Under a gripper's housing, between its two moving fingers, this part holds a slim vertical pin on the tool axis. The housing's underside is the datum, with x along the jaw travel: it offers M3 threads at (-4.5, 10) and (4.5, -10) mm and 3.02 mm dowel holes at (4.5, 10) and (-4.5, -10) mm, 5.5 mm deep, either side of a 10.3 mm slot along x, which a thin plate closes flush. The pin has a 7.5 mm flange, 1.5 mm thick, flush with the datum, then a 6.03 mm seat down to 7.5 mm; a 100 N knock can strike its tip 43.5 mm down from any side, the closed fingers stand at x = ±9.8 mm, the jaws that carry them stand 1.3 mm below the datum and reach in to x = ±9.5 mm, coolant is everywhere, and 300 are needed a year.

The block has to span the slot and hold the pin square against 100 x 43.5 = 4,350 N·mm. I mill it from stainless 303, 17 x 28 x 8.5 mm. The 17 mm leaves 1 mm to each jaw and 1.3 mm to each finger, and the 28 mm reaches well onto both sides of the slot.

A knock along x is the harder case, since the block is narrow that way. Tipping about its edge, it loads the farther M3 screw with about 306 N, which is modest.

The pin presses into a 6 mm hole, with a recess for its flange on top so that it can't be pushed out downward. Two 3 mm dowels, pressed 5.5 mm deep, set the position and stand 4.5 mm proud for the housing. They share the corners crosswise with the screws. The screw heads are sunk 4 mm, and the outer corners are chamfered 1.5 mm.

The part in CadQuery (millimetres):

```python
"""Pin bridge."""

import cadquery as cq

M3_CLEAR, M3_HEAD_BORE = 3.4, 6
LEAD = 0.3  # lead-in of bores and spigots
REAM_STOCK, CHIP_ROOM = 0.2, 1
BRIDGE_L, BRIDGE_W, BRIDGE_H, BRIDGE_CORNER = 17, 28, 8.5, 1.5
BRIDGE_HOLE_X = 4.5
BRIDGE_HOLE_Y = 10
BRIDGE_HEAD_DEPTH = 4
DOWEL_D = 3
DOWEL_L = 10
DOWEL_PROUD = 4.5
DOWEL_FIT = 0.02
PIN_SEAT_D = 6
PIN_FLANGE_T = 1.5
PIN_RECESS_D = 8


def corners(x, y):
    return [(x, y), (-x, -y), (-x, y), (x, -y)]


DOWEL_HOLES, BRIDGE_HOLES = corners(BRIDGE_HOLE_X, BRIDGE_HOLE_Y)[:2], corners(BRIDGE_HOLE_X, BRIDGE_HOLE_Y)[2:]

head_bores = (
    cq.Workplane("XY", origin=(0, 0, -BRIDGE_H))
    .pushPoints(BRIDGE_HOLES)
    .circle(M3_HEAD_BORE / 2)
    .extrude(BRIDGE_HEAD_DEPTH)
)

bridge = (
    cq.Workplane("XY")
    .rect(BRIDGE_L, BRIDGE_W)
    .extrude(-BRIDGE_H)
    .edges("|Z")
    .chamfer(BRIDGE_CORNER)
    .faces(">Z")
    .workplane(origin=(0, 0, 0))
    .cboreHole(PIN_SEAT_D, PIN_RECESS_D, PIN_FLANGE_T)
    .pushPoints(DOWEL_HOLES)
    .cskHole(DOWEL_D - DOWEL_FIT, DOWEL_D - DOWEL_FIT + 2 * LEAD, 90, DOWEL_L - DOWEL_PROUD)
    .pushPoints(DOWEL_HOLES)
    .hole(DOWEL_D - REAM_STOCK, DOWEL_L - DOWEL_PROUD + CHIP_ROOM)
    .pushPoints(BRIDGE_HOLES)
    .hole(M3_CLEAR)
    .cut(head_bores)
)

result = bridge
```
